In front of a robot's base, this box houses the backs of its plugs and also carries the pivot of its swivel stop. With the origin at the swivel axis and foot plane and y rearward, it bolts to the base at y −288 with six M8 at x ±184, z 38, 82 and 126, leaving a cable way 340 x 108 mm centred at z 82; its plug panel lies at y −414, spans x ±263 and z 6 to 202, drops to z 165 within x ±86, and has eight M6 screws at x ±99 and ±249, z 19 and 190. A 40 mm pivot pin is pressed in at x 48, y −372 with its collar at z 165, and a runaway puts a tilting couple of 1.8 kN m on it; a switch bridge stands at z 202 on M6 screws at x −172 and 123, y −370, and the switch's cable enters through an M20 x 1.5 gland in the roof at x −116, y −370. It works among weld spatter, and 400 are needed a year.

Two jobs set this shape: a light housing for plugs, and a hard seat for the pin. One ductile iron sand casting does both, with side walls of 9 mm and far more metal only under the pivot.

There the notch floor is 32 mm thick. A couple of 1.8 kN m in a 40 mm seat of that depth presses with 6 x 1.8 million / (40 x 32²) = 264 MPa at its ends. That is high but local, and a thinner floor would raise it with the square of the depth. The seat is bored from a drilled start for a press fit.

The back is 12 mm thick, spot-faced under the six screw heads. Inside the front rim, 22 mm bosses give the panel screws their thread without thickening the wall. Panel face, back, roof and notch are milled, so the panel's gasket seals and the pin stands square.

The part in build123d (millimetres):

```python
"""Connector box."""

import math
from functools import cache
from typing import NamedTuple
from build123d import *

PITCH = {4: 0.7, 5: 0.8, 6: 1, 8: 1.25, 10: 1.5, 12: 1.75, 16: 2, 20: 2.5}
CLEARANCE = {4: 4.5, 5: 5.5, 6: 6.6, 8: 9, 10: 11, 12: 13.5, 16: 17.5, 20: 24}
HEAD = {4: 7, 5: 8.5, 6: 10, 8: 13, 10: 16, 12: 18, 16: 24, 20: 30}  # ISO 4762
WAYS = {"+X": (1, 0, 0), "-X": (-1, 0, 0), "+Y": (0, 1, 0), "-Y": (0, -1, 0), "+Z": (0, 0, 1), "-Z": (0, 0, -1)}


def facing(way, x=0, y=0, z=0):
    """The plane through a point that looks along an axis."""
    return Plane((x, y, z), x_dir=(0, 1, 0) if "X" in way else (1, 0, 0), z_dir=WAYS[way])


def corners(u, v):
    return [(u, v), (-u, v), (-u, -v), (u, -v)]


def rounded(width, length, radius, u=0, v=0):
    return [(u + a, v + b, radius) for a, b in corners(width / 2, length / 2)]


def mirrored(half):
    """An outline from its right half."""
    return [*half, *((-u, *rest) for u, *rest in half[::-1] if u)]


class Drilling(NamedTuple):
    at: Vector
    along: Vector
    d: float
    depth: float
    flat: bool = False
    tap: float = 0
    tap_depth: float = 0
    reamed: bool = False
    pitch: float = 0


def drilled(on, points, d, depth, **how):
    return [Drilling(on.from_local_coords(p), -on.z_dir, d, depth, **how) for p in points]


def tapped(on, points, m, thread, depth=None, pitch=None):
    pitch = pitch or PITCH[m]
    return drilled(on, points, round(m - pitch, 1), depth or math.ceil(thread + 2 * pitch + 0.3 * m), tap=m, tap_depth=thread, pitch=pitch)


def spot_faced(on, points, d, height):
    return drilled(on.offset(height), points, d, height, flat=True)


def carried(holes, plane):
    """The holes of a unit, in the coordinates of the piece that it sits on."""
    return [h._replace(at=plane.from_local_coords(h.at), along=plane.from_local_coords(h.along) - plane.origin) for h in holes]


class Bolts(NamedTuple):
    """Cap screws on a joint face that looks toward their heads. grip: what they clamp; sink: their counterbore; washer: a captive one's diameter."""
    on: Plane
    points: list
    m: int
    length: int
    grip: float
    sink: float = 0
    washer: float = 0

    def clear(self):
        seat = self.on.offset(self.grip)
        sunk = spot_faced(seat, self.points, HEAD[self.m] + 1.5, self.sink) if self.sink else []
        return sunk + drilled(seat, self.points, CLEARANCE[self.m], self.grip + 0.3 * CLEARANCE[self.m] + 1)

    def threads(self):
        return tapped(self.on, self.points, self.m, math.ceil(self.length - self.grip + 1.5 * PITCH[self.m]))

    def places(self, *frames):
        return [frame * self.on.location * Pos(*p, self.grip) for frame in frames for p in self.points]


class Seat(NamedTuple):
    """A round cut in a casting, standing on its floor. rough: the hole that is there before it; lead: the length of a fit's lead-in."""
    on: Plane
    d: float
    rough: float
    height: float
    name: str
    fit: bool = False
    lead: float = 1


class Pad(NamedTuple):
    """A flat that is milled on a casting."""
    on: Plane
    width: float
    length: float
    height: float
    name: str


STOCK = 3  # machining stock on castings
DRAFT = 1.2
LEAD_SLOPE = math.tan(math.radians(30))
MILL_RADIUS = 9.525
SOCKET_T = 4.76
DUCT_FACE = -288
DUCT_WINDOW = (340, 108, 82)  # width, height, middle
BOX_FACE, BOX_HALF, BOX_BOTTOM, BOX_TOP, BOX_WALL, BOX_BACK_T = -414, 263, 6, 202, 9, 12
NOTCH_HALF, NOTCH_FLOOR, NOTCH_T = 86, 165, 32
BOX_PLAN = mirrored([(270, -430), (270, -340), (206, DUCT_FACE - 2), (205, DUCT_FACE + STOCK)])
BOX_CEILING, BOX_BOSS, BOX_ROOF = BOX_TOP - BOX_WALL - 1, 22, 476  # beside the milled roof a raised pad stays at each end
BOX_MOUTH = mirrored([(BOX_HALF - BOX_WALL, BOX_BOTTOM + BOX_WALL, 8), (BOX_HALF - BOX_WALL, BOX_CEILING, 8), (NOTCH_HALF + BOX_WALL, BOX_CEILING, 8), (NOTCH_HALF + BOX_WALL, NOTCH_FLOOR - NOTCH_T, 8)])
BOX_BOLTS = Bolts(facing("-Y", y=DUCT_FACE), [(x, z) for x in (-184, 184) for z in (38, 82, 126)], 8, 25, BOX_BACK_T - 1, 3)
BOX_PLUGS = Bolts(facing("+Z", z=BOX_TOP + 3), [(-251, -398), (-251, -372)], 5, 6, 0, 3)  # they blank two spare threads in the left pad
PANEL_ON = facing("-Y", y=BOX_FACE)
PANEL_SCREWS = Bolts(Plane.XY, [(x, z) for x in (-249, -99, 99, 249) for z in (19, 190)], 6, 16, SOCKET_T)
STOP_AT = (48, -372)
PIVOT_D = 40
PIVOT_ON = facing("+Z", *STOP_AT, NOTCH_FLOOR)
BRIDGE_Y = -370
BRIDGE_T = 4.76
BRIDGE_ON = facing("+Z", 0, BRIDGE_Y, BOX_TOP)
BRIDGE_SCREWS = Bolts(Plane.XY, [(-172, 0), (123, 0)], 6, 16, BRIDGE_T)
GLAND_AT = (-116, BRIDGE_Y)
GLAND_M = 20
BOX_MIDDLE = (BOX_FACE + DUCT_FACE) / 2
PIVOT_START = drilled(PIVOT_ON.offset(6), [(0, 0)], 25, NOTCH_T + 16)
BOX_CUTS = [Pad(facing("-Y", 0, BOX_FACE, 105), 536, 210, STOCK, "panel face"), Pad(facing("+Y", 0, DUCT_FACE, 105), 420, 210, 2 * STOCK, "back face"),
            Pad(facing("+Z", 0, BOX_MIDDLE, BOX_TOP), BOX_ROOF, 156, 6, "roof"), Pad(facing("+Z", 0, BOX_MIDDLE, NOTCH_FLOOR), 2 * NOTCH_HALF, 170, BOX_TOP - NOTCH_FLOOR, "notch"),
            Seat(PIVOT_ON.offset(-NOTCH_T - 2), PIVOT_D, PIVOT_START[0].d, NOTCH_T + 2, "pin seat", True)]
BOX_HOLES = [*BOX_BOLTS.clear(), *spot_faced(BOX_PLUGS.on, BOX_PLUGS.points, 10, BOX_PLUGS.sink), *BOX_PLUGS.threads(),
             *carried(PANEL_SCREWS.threads(), PANEL_ON), *carried(BRIDGE_SCREWS.threads(), BRIDGE_ON), *tapped(facing("+Z", z=BOX_TOP), [GLAND_AT], GLAND_M, 18, pitch=1.5)]


def outline(points, on=Plane.XY):
    """A sketch through (u, v) corners; a third number rounds that corner."""
    with BuildSketch(on) as sketch:
        Polygon(*[p[:2] for p in points], align=None)
        for u, v, *radius in points:
            if radius:
                fillet(sketch.vertices().sort_by_distance((u, v, 0))[0], radius[0])
    return sketch.sketch


def turn(profile, on=Plane.XY, mode=Mode.ADD):
    """Revolves (diameter, z) corners about the normal of a plane."""
    half = outline([(d / 2, *rest) for d, *rest in profile], Plane(on.origin, x_dir=on.x_dir, z_dir=-on.y_dir))
    revolve(half, Axis(on.origin, on.z_dir), mode=mode)


def prism(points, start, end, on=Plane.XY, mode=Mode.ADD):
    extrude(outline(points, on.offset(start)), end - start, dir=on.z_dir, mode=mode)


def drafted(sketch, up, down=0, edge=0):
    """A cast body drawn from a sketch on the parting, to one side or both, with its far edges rounded."""
    face = sketch.face()
    with BuildPart() as body:
        for side, amount in ((face, up), (-face, down)):
            if amount:
                extrude(side, amount, taper=DRAFT)
        if edge:
            ends = body.faces().filter_by(Plane(face)).sort_by(Axis((0, 0, 0), face.normal_at()))
            fillet([e for end, amount in ((ends[-1], up), (ends[0], down)) if amount for e in end.edges()], edge)
    return body.part


def drill(holes):
    """Cuts drilled holes; a thread stands at its major diameter."""
    cutters = []
    for h in holes:
        shoulder = h.depth - (0 if h.flat else 0.3 * h.d)
        mouth = [(h.tap, 0), (h.tap, h.tap_depth), (h.d, h.tap_depth)] if h.tap else [(h.d, 0)]
        cutters.append(Plane(h.at, z_dir=h.along).location * cutter((*mouth, (h.d, shoulder), (0, h.depth), (0, 0))))
    add(cutters, mode=Mode.SUBTRACT)


@cache
def cutter(profile):
    with BuildPart() as tool:
        turn(profile)
    return tool.part.solid()


def machine(cuts):
    """Cuts the milled seats and pads of a casting."""
    for cut in cuts:
        if isinstance(cut, Seat):
            top = cut.height + 0.5
            mouth = [(cut.d, cut.height - cut.lead), (cut.d + 2 * (cut.lead + 0.5) * LEAD_SLOPE, top)] if cut.fit and cut.lead else [(cut.d, top)]
            turn([(0, 0), (cut.d, 0), *mouth, (0, top)], cut.on, Mode.SUBTRACT)
        else:
            prism(rounded(cut.width, cut.length, MILL_RADIUS), 0, cut.height + 0.5, cut.on, Mode.SUBTRACT)


def box_skin():
    top, side, floor = BOX_TOP + 5, NOTCH_HALF - 5, NOTCH_FLOOR + 5
    front = mirrored([(BOX_HALF + 1, BOX_BOTTOM - 1, 8), (BOX_HALF + 1, top, 8), (side, top, 5), (side, floor, 4)])
    with BuildPart() as skin:
        add(drafted(outline(front, PANEL_ON.offset(STOCK)), 0, DUCT_FACE - BOX_FACE + 2 * STOCK))
        prism(BOX_PLAN, 0, 220, mode=Mode.INTERSECT)
    return skin.part


def box_room():
    with BuildPart() as room:
        prism(BOX_MOUTH, BOX_FACE - DUCT_FACE + BOX_BACK_T, 8, PANEL_ON)
        prism(mirrored([(270, -430), (270, -353), (196, DUCT_FACE - 7)]), 0, 220, mode=Mode.INTERSECT)
        for x, z in PANEL_SCREWS.points:
            turn([(0, -30), (BOX_BOSS, -30, 8), (BOX_BOSS, STOCK), (0, STOCK)], facing("-Y", x, BOX_FACE, z), Mode.SUBTRACT)
        prism(rounded(*DUCT_WINDOW[:2], 14, 0, DUCT_WINDOW[2]), -DUCT_FACE - 8, 20 - DUCT_FACE, Plane.XZ)
    return room.part


skin = box_skin()
room = box_room()
cuts = BOX_CUTS
holes = BOX_HOLES

with BuildPart() as piece:
    add(skin)
    add(room, mode=Mode.SUBTRACT)
    machine(cuts)
    drill(holes)

result = piece.part
```
